A telescopic shaft turns the tool of a ceiling-mounted robot, and its outer tube hangs from a universal joint by this fork. All distances run down the shaft from the joint's centre. The tube, 25 mm outside and 20 inside, starts at 27 mm and has a 4.5 mm cross hole at 52 mm, in line with this fork's pins. The joint's block is 19.9 mm wide; its 6 mm pins turn in bushes of 8 mm with 1 mm flanges on the inside. The opposite fork is 35 mm across, its ears end 8 mm past their pins, and it tilts up to 45°. With the shaft shut, a 17 mm washer inside the tube stands at 31 mm with its screw's head at 27.7, and a soft buffer lets both rise further. Peak torque in the tilted shaft is 11 N m. Forty a year.

The fork starts as a 35 mm turned bar of 7075; the ears and the gap are then milled. It swings with every pick, so aluminium suits it better than steel.

The ears stand 22 mm apart: the 19.9 mm block, two 1 mm flanges and a little play. They are 16 mm wide. At 45° the other fork's ear tips come down to (17.5 + 8) × 0.707 = 18 mm, so the gap's floor lies at 22. Its corners have 4 mm radii.

The tube is bonded into a 25.1 mm bore, 51 mm long. Over that area 11 N m makes 880 N / 4,000 mm² = 0.2 MPa of shear. Two M4 threads at 52 mm take screws that reach into the tube's cross hole, in case the bond lets go.

An 18 mm throat through the 5 mm floor lets the washer and screw head rise when the buffer gives, where a closed floor would be struck.

CAD program (CadQuery, mm):

```python
"""Tube fork."""

import cadquery as cq

LEAD = 0.5  # lead-in chamfers
GLUE = 0.1  # room for the bond, on the diameter: 0.05 all round
FORK_D, FORK_GAP, FORK_EAR, FORK_ROOT, FORK_FILLET = 35, 22, 16, 22, 4
TUBE_FORK_L = 78
SOCKET_FLOOR = 27
TUBE_SCREW_Z = 52
TUBE_SCREW_SEAT = 16.5
TUBE_SCREW_SPOT = 9
FORK_THROAT = 18
BUSH_D = 8
SHAFT_D = 25

EAR_R = FORK_EAR / 2


def ear_outline():
    """An ear, seen along its pin: y across, z along the shaft."""
    return (
        cq.Workplane("YZ")
        .moveTo(-EAR_R, 0)
        .threePointArc((0, EAR_R), (EAR_R, 0))
        .lineTo(EAR_R, FORK_FILLET - FORK_ROOT)
        .tangentArcPoint((FORK_FILLET, -FORK_FILLET))
        .lineTo(FORK_D, -FORK_ROOT)
        .lineTo(FORK_D, -2 * TUBE_FORK_L)
        .lineTo(-FORK_D, -2 * TUBE_FORK_L)
        .lineTo(-FORK_D, -FORK_ROOT)
        .lineTo(-EAR_R - FORK_FILLET, -FORK_ROOT)
        .tangentArcPoint((FORK_FILLET, FORK_FILLET))
        .close()
    )


def fork(outside, inside):
    """A universal joint's fork: its origin is the cross, its ears lie at +x and -x, its hub toward -z."""
    ears = ear_outline().extrude(FORK_D, both=True)
    gap = cq.Workplane("XY").box(FORK_GAP, 2 * FORK_D, 2 * FORK_ROOT).edges("|Y").fillet(FORK_FILLET)
    pin = cq.Workplane("YZ").circle(BUSH_D / 2).extrude(FORK_D, both=True)
    return (
        cq.Workplane("XZ")
        .polyline(outside + inside[::-1])
        .close()
        .revolve(360, (0, 0), (0, 1))
        .intersect(ears)
        .cut(gap)
        .cut(pin)
    )


def fork_bore(d, end, floor, throat):
    return [
        (d / 2 + LEAD, -end),
        (d / 2, LEAD - end),
        (d / 2, -floor),
        (throat / 2, -floor),
        (throat / 2, 2 - FORK_ROOT),
        (0, 2 - FORK_ROOT),
        (0, EAR_R + 1),
    ]


def long_fork(length):
    return [(FORK_D / 2 - 1, -length), (FORK_D / 2, 1 - length), (FORK_D / 2, EAR_R + 1)]


TUBE_FORK_IN = fork_bore(SHAFT_D + GLUE, TUBE_FORK_L, SOCKET_FLOOR, FORK_THROAT)  # the end screw's head enters the throat as the lift buffer gives

body = fork(long_fork(TUBE_FORK_L), TUBE_FORK_IN)
for s in (1, -1):
    seat = cq.Workplane("YZ", origin=(s * TUBE_SCREW_SEAT, 0, -TUBE_SCREW_Z))
    body = body.cut(seat.circle(TUBE_SCREW_SPOT / 2).extrude(s * FORK_D))
    body = body.cut(seat.circle(4 / 2).extrude(-s * TUBE_SCREW_SEAT))

result = body
```
